Two of these friction facings go into each centrifugal clutch, 10,000 a year. Each is bonded to the curved face of a steel shoe, which has a radius of 51 mm, is 15.6 mm wide and extends 68 degrees either side of its middle, less rounded corners. The shoe swings out on a pivot 51.5 degrees from the middle and must cross 1 mm before the facing meets a steel drum of 55 mm radius. The clutch slips each time the engine speeds up from idle and can pass about 25 N m, shared by the two.

From the shoe's 51 mm to the drum's 55 mm there is 4 mm; less the 1 mm gap, the lining is 3 mm thick. It has to stand the heat of slipping, so it is a phenolic friction compound, pressed hot to its finished shape.

It covers 70 degrees, centred on the shoe. That keeps it clear of the shoe's rounded corners and ends it 16.5 degrees short of the pivot, where the shoe hardly moves outward.

At 25 N m each lining drags with 12.5 / 0.055 = 227 N. The bond has 62 x 15.6 mm, about 970 mm², so it sees only 0.23 MPa and needs no rivets. Both long edges lean in by 0.4 mm toward the drum, as draft for the mould.

The model, in FreeCAD:

```python
"""Shoe lining."""

import FreeCAD as App
import Part
from FreeCAD import Vector

SHOE_T = 15.6
SHOE_R = 51
LINING_T = 3
LINING_ARC = 70

profile = Part.Face(Part.makePolygon([
    Vector(SHOE_R, 0, 0),
    Vector(SHOE_R + LINING_T, 0, 0.4),
    Vector(SHOE_R + LINING_T, 0, SHOE_T - 0.4),
    Vector(SHOE_R, 0, SHOE_T),
    Vector(SHOE_R, 0, 0),
]))

result = profile.revolve(Vector(0, 0, 0), Vector(0, 0, 1), LINING_ARC)
result.rotate(Vector(0, 0, 0), Vector(0, 0, 1), -LINING_ARC / 2)

Part.show(result)
```
